Customers connect their own vacuum pump at the rear of a benchtop coating machine, by a hose with a KF50 end to ISO 2861, its centring ring and a clamp. The machine's side of that connection is welded to a straight 304L tube, 40 mm outside and 37 mm inside, and its sealing face stands 40 mm behind the rear panel, so the clamp must close within that space. It has to hold 0.005 mbar, bear a tug of 50 N on the hose in any direction, and withstand remains of trimethylaluminium and water vapour; 30 are needed a year.

The hose fixes one side of this part: a rim of 75 mm, a recess of 52.2 × 2.5 mm, and a back that slopes at 15° for the clamp. The rest adapts that face to a much thinner tube. It is turned from 304L bar, so that it welds to the tube without a change of metal.

The bore is 37 mm like the tube's; a wider one would gain nothing, since the tube limits the flow.

The length of 8 mm adds up from the recess of 2.5 mm, a shoulder of 1.5 mm and a socket of 4 mm that holds the tube straight for welding. This leaves 32 mm to the rear panel for the clamp.

Round the socket's mouth the back ends in a ring 2 mm wide. It is about as thin as the tube's 1.5 mm wall, but only 0.85 mm high, and the thick flange next to it draws heat away. So the welder aims the arc at the ring more than at the tube, which would otherwise melt first.

The hose's tug hardly loads the weld, even if it pulls 100 mm behind the sealing face, past the hose's stiff end: 50 N × 108 mm / 1,680 mm³ = 3.2 MPa from the side, and 50 N / 181 mm² = 0.3 MPa straight out.

The part in CadQuery (millimetres):

```python
"""Pump flange."""

import cadquery as cq
from math import radians, tan

# rim, recess, neck, bore
KF = {16: (30, 17.2, 20, 16), 40: (55, 41.2, 44, 37), 50: (75, 52.2, 44, 37)}  # ISO 2861
KF_RIM = 3
KF_RECESS = 2.5
KF_ANGLE = 15
PIPE_D = 40
KF50_L = 8
PIPE_SOCKET = 4
WELD_PLAY = 0.1


def kf_back(rim, d):
    """How thick a KF flange is at diameter d."""
    return KF_RIM + (rim - d) / 2 * tan(radians(KF_ANGLE))


def kf_end(flange, length):
    """A KF flange, its face on z = 0 and looking up."""
    back = kf_back(flange[0], flange[2])
    rim, recess, neck, bore = (d / 2 for d in flange)
    return (
        cq.Workplane("XZ")
        .polyline([(bore, -length), (neck, -length), (neck, -back), (rim, -KF_RIM), (rim, 0),
                   (recess, 0), (recess, -KF_RECESS), (bore, -KF_RECESS)])
        .close()
        .revolve(360, (0, 0), (0, 1))
    )


size = 50
length = KF50_L

socket = cq.Workplane("XY", origin=(0, 0, -length)).circle((PIPE_D + WELD_PLAY) / 2).extrude(PIPE_SOCKET)

result = kf_end(KF[size], length).cut(socket)
```
